Weatherproof cover wanted for an outdoor spectrometer, 60 a year. Heights count from the rim of its round base.

The rim has an O-ring groove at radii 125 to 128, and six M4 threads at radius 132, at 30° and every 60° on. Other fittings begin at radius 138. Inside, the spectrometer reaches 32 mm up within radius 100, and a shutter of 32 mm diameter stands in the centre up to 108 mm.

On top, at a height of 117 mm, sits a glass dome's ring, 76 mm across. It needs a flat face, as it has an O-ring at radii 33 to 36. Its spigot of 40 mm reaches 8 mm down through the cover, and three M3 screws hold it from inside at radius 27.5, at -90°, 30° and 150°.

Three struts pass outside, and come off before the cover does: their inner faces stand at radius 128 from 20 mm up to 81 mm, then lean in to radius 82 at 124 mm. IP65, -40 to +50 °C.

The contents are wide below and narrow above, and the struts lean in over them. A cylinder with a cone on top fits between: 244 mm across up to 72 mm, then about 45° in to a flat top 152 mm across at 117 mm. It stays 6 mm off the upright struts and about 9 mm off the sloping ones.

This is a spinner's shape. Turned from solid it would waste nearly the whole block, and a drawing tool doesn't pay at 60 a year. 3003 spins easily, and one form makes them all.

The sheet is 3 mm thick, because the brim must squeeze an O-ring between screws 132 mm apart. The brim ends at radius 137. On its lower side the bend has a radius of 5 mm, so the flat underside starts at 124, just inside the groove. The outer corners at cone and top are 5 mm too.

A 40.5 mm hole takes the spigot. The holes are 3.4 mm for the dome ring and 4.5 mm in the brim. White paint keeps the heat down.

CAD program (FreeCAD, mm):

```python
"""Large hood. The rim of the base lies at z = -60, so a height above the rim is z + 60."""

import math
import FreeCAD as App
import Part
from FreeCAD import Vector

CLEAR = {2: 2.4, 3: 3.4, 4: 4.5, 5: 5.5, 6: 6.6, 8: 9}
SHELF_TOP = -122
TILT_T = 10
PULL_A = (-90, 30, 150)
HOOD_T, HOOD_BEND, HOOD_HOLE, HOOD_SCREW_A = 3, 2, 40.5, range(30, 390, 60)
DOME_SCREW_R = 27.5

gap = 12  # between shelf and tilt plate
base_h = 40
hood_r = 122
brim_r = 137
hood_screw_r = 132
hood_screw_d = 4
shoulder = 12  # where the hood's cone starts
crown_r = 76
hood_top = 57

tilt_top = SHELF_TOP + gap + TILT_T
base_top = tilt_top + base_h


def tan(angle):
    return math.tan(math.radians(angle))


def profile(*corners):
    """A closed outline of radii and heights, to be revolved about z; a third number rounds that corner."""
    points = [Vector(c[0], 0, c[1]) for c in corners]
    bends = []
    for i, corner in enumerate(corners):
        p = points[i]
        if len(corner) == 2:
            bends.append((p, p, p))
            continue
        size = corner[2]
        u = (points[i - 1] - p).normalize()
        v = (points[(i + 1) % len(points)] - p).normalize()
        half = u.getAngle(v) / 2
        length = size / math.tan(half)
        middle = p + (u + v).normalize() * (size / math.sin(half) - size)
        bends.append((p + u * length, middle, p + v * length))
    edges = []
    for i, (start, middle, end) in enumerate(bends):
        edges.append(Part.LineSegment(bends[i - 1][2], start).toShape())
        if len(corners[i]) == 3:
            edges.append(Part.Arc(start, middle, end).toShape())
    return Part.Face(Part.Wire(edges))


def around(r, angles, z=0):
    """Places on a circle."""
    return [Vector(r * math.cos(math.radians(a)), r * math.sin(math.radians(a)), z) for a in angles]


def plain(d, depth, places):
    """Tools for plain holes, going down from each place."""
    return [Part.makeCylinder(d / 2, depth, p - Vector(0, 0, depth)) for p in places]


def hood_section():
    brim, mitre = base_top, math.degrees(math.atan2(hood_top - shoulder, hood_r - crown_r))
    r, outer = HOOD_BEND, HOOD_BEND + HOOD_T
    return profile(
        (HOOD_HOLE / 2, hood_top - HOOD_T),
        (crown_r - HOOD_T * tan(mitre / 2), hood_top - HOOD_T, r),
        (hood_r - HOOD_T, shoulder - HOOD_T * tan(45 - mitre / 2), r),
        (hood_r - HOOD_T, brim, outer),
        (brim_r, brim),
        (brim_r, brim + HOOD_T),
        (hood_r, brim + HOOD_T, r),
        (hood_r, shoulder, outer),
        (crown_r, hood_top, outer),
        (HOOD_HOLE / 2, hood_top),
    )


hood = hood_section().revolve(Vector(0, 0, 0), Vector(0, 0, 1), 360)
holes = plain(CLEAR[hood_screw_d], HOOD_T, around(hood_screw_r, HOOD_SCREW_A, base_top + HOOD_T))
holes += plain(CLEAR[3], HOOD_T, around(DOME_SCREW_R, PULL_A, hood_top))

result = hood.cut(Part.makeCompound(holes))
Part.show(result)
```
